Design the tube in which one piston of an air cylinder runs. The datum is its lower end.

The plates it stands between are 73 mm apart. Each has a 63.4 mm spigot reaching 2.5 mm into the tube, and a groove from 64.6 to 70 mm diameter with a 66 × 2 O-ring, which the tube's end must cover. The piston's lip seals are made for a 63.5 mm bore and spread to 64.1 mm when free; they enter from either end. The piston travels 50 mm at up to 500 mm/s, greased once for life.

Four tie rods clamp the stack with 24 kN in all. Their 12 mm couplers stand 43.6 mm from the tube's axis. Pressure is 7.6 bar, or 22.8 bar in a fault. Indoor air, 5 to 40 °C. 900 a year.

A lip seal greased for life needs a smooth, hard bore. Honing and coating 900 bores a year in-house makes little sense when cylinder tube is sold that way, so I buy 6063-T6 tube, honed and hard anodised, and turn only the ends.

The outside is 73 mm. It clears the couplers by 1 mm and leaves a land from 70 to 72.4 mm outside the O-ring groove. That land carries the clamping: 24,000 N / 268 mm² = 90 MPa.

The wall of 4.75 mm is then ample for pressure: 2.28 × 31.75 / 4.75 = 15 MPa in the fault.

Both ends have a 30° lead-in, 1 mm long, opening to 64.65 mm. That is wider than the free lips, so they enter without being cut.

The part in build123d (millimetres):

```python
"""Barrel. Cut from cylinder tube, whose bore comes honed to H9 and Ra 0.3, and hard anodised to size."""

from math import radians, tan
from build123d import *

barrel_d, barrel_len = 73, 73
bore = 63.5
edge_break = 0.3
barrel_lead, barrel_lead_angle = 1, 30


def half_section(*points, plane=Plane.XZ):
    """A closed outline of (radius, height) points, to be revolved about the plane's upright axis."""
    with BuildSketch(plane) as sketch:
        with BuildLine():
            Polyline(*points, close=True)
        make_face()
    return sketch.sketch


inner, outer = bore / 2, barrel_d / 2
mouth = inner + barrel_lead * tan(radians(barrel_lead_angle))
with BuildPart() as barrel:
    revolve(half_section((mouth, 0), (outer - edge_break, 0), (outer, edge_break), (outer, barrel_len - edge_break), (outer - edge_break, barrel_len),
                         (mouth, barrel_len), (inner, barrel_len - barrel_lead), (inner, barrel_lead)), Axis.Z)

result = barrel.part
```
